- Needed: a support for the upper end of a hardened gear pin in the glass-filled nylon roof of a servo.
- Datum: the pin's axis, with z 0 at the top face of the gear that turns on the pin.
- Pin: 2.5 mm thick, ending at z 3.35 mm. It must slip in when the case is closed, and come out again for service.
- The gear needs 0.1 mm of play below the support, and may rub on it at up to 170 rpm at 7.4 V.
- Load: 400 N sideways at stall, now and then.
- A ball bearing 16 mm across sits in the same roof at the same height, its axis 11 mm from the pin's.
- The roof's plastic can give support from z 0.6 mm up; its outside is at z 5.15 mm.
- Greased. Quantity: 200,000 a year.

Bare, the pin would press 400 / (2.5 x 2.75) = 58 MPa into the nylon, which creeps. A bush of 4 mm brings this to about 34 MPa. It can't grow much: between it and the bearing's seat only 1 mm of plastic is left, and a 5 mm bush would halve that.

It is 3.55 mm long, from 0.1 mm above the gear to 0.3 mm past the pin's end, so the pin never touches the roof. Free-cutting brass suits an automatic lathe, and its lower face is a fair rubbing surface for the gear.

The bore is reamed to 2.52 mm, a slip fit. A 0.3 mm countersink at the lower end finds the pin when the case closes blind. Both outer edges have a 0.15 mm chamfer, so the bush enters its press seat without shaving the plastic.

The model, in CadQuery:

```python
"""Pin bush, drawn with z 0 at its lower face, 0.1 mm above the gear's top face.

The constants named _Z count from the case's upper seam, 7.75 mm below the gear's top face.
"""

import cadquery as cq

LEAD_IN = 0.3
STAGES = {1: (0.3, 10, 25, 1.21), 2: (0.3, 13, 53, 1.21), 3: (0.3, 15, 51, 1.21), 4: (0.3, 14, 52, 3.04), 5: (0.5, 12, 32, 4.5)}
WHEEL_Z = {1: -4.9, 2: -3.3, 3: -1.7, 4: -0.1, 5: 3.25}  # underside of each stage's wheel
THRUST_H = 0.3
END_PLAY, TOP_PLAY = 0.05, 0.1  # under each cluster, and between the gears and the top case
PAD_Z = {n: z - THRUST_H - END_PLAY for n, z in WHEEL_Z.items()}  # the face that each cluster stands on
PINION_TOP_Z = {1: -3.6, 2: PAD_Z[3], 3: PAD_Z[4], 4: 3.05, 5: WHEEL_Z[5] + STAGES[5][3]}
TOOTH_BREAK = 0.15
CENTRE_PIN_D = 2.5
CENTRE_PIN_L = 18
SEAT_PLAY = 0.02
PIN_END_ROOM = 0.3
PLATE_Z = -6.9
BUSH_D = 4
BUSH_Z = PINION_TOP_Z[5] + TOP_PLAY
BUSH_L = PLATE_Z + CENTRE_PIN_L + PIN_END_ROOM - BUSH_Z

result = (
    cq.Workplane("XY")
    .circle(BUSH_D / 2)
    .extrude(BUSH_L)
    .edges("%CIRCLE")
    .chamfer(TOOTH_BREAK)
    .faces("<Z")
    .workplane(origin=(0, 0, 0))
    .cskHole(CENTRE_PIN_D + SEAT_PLAY, CENTRE_PIN_D + SEAT_PLAY + 2 * LEAD_IN, 90)
)
```
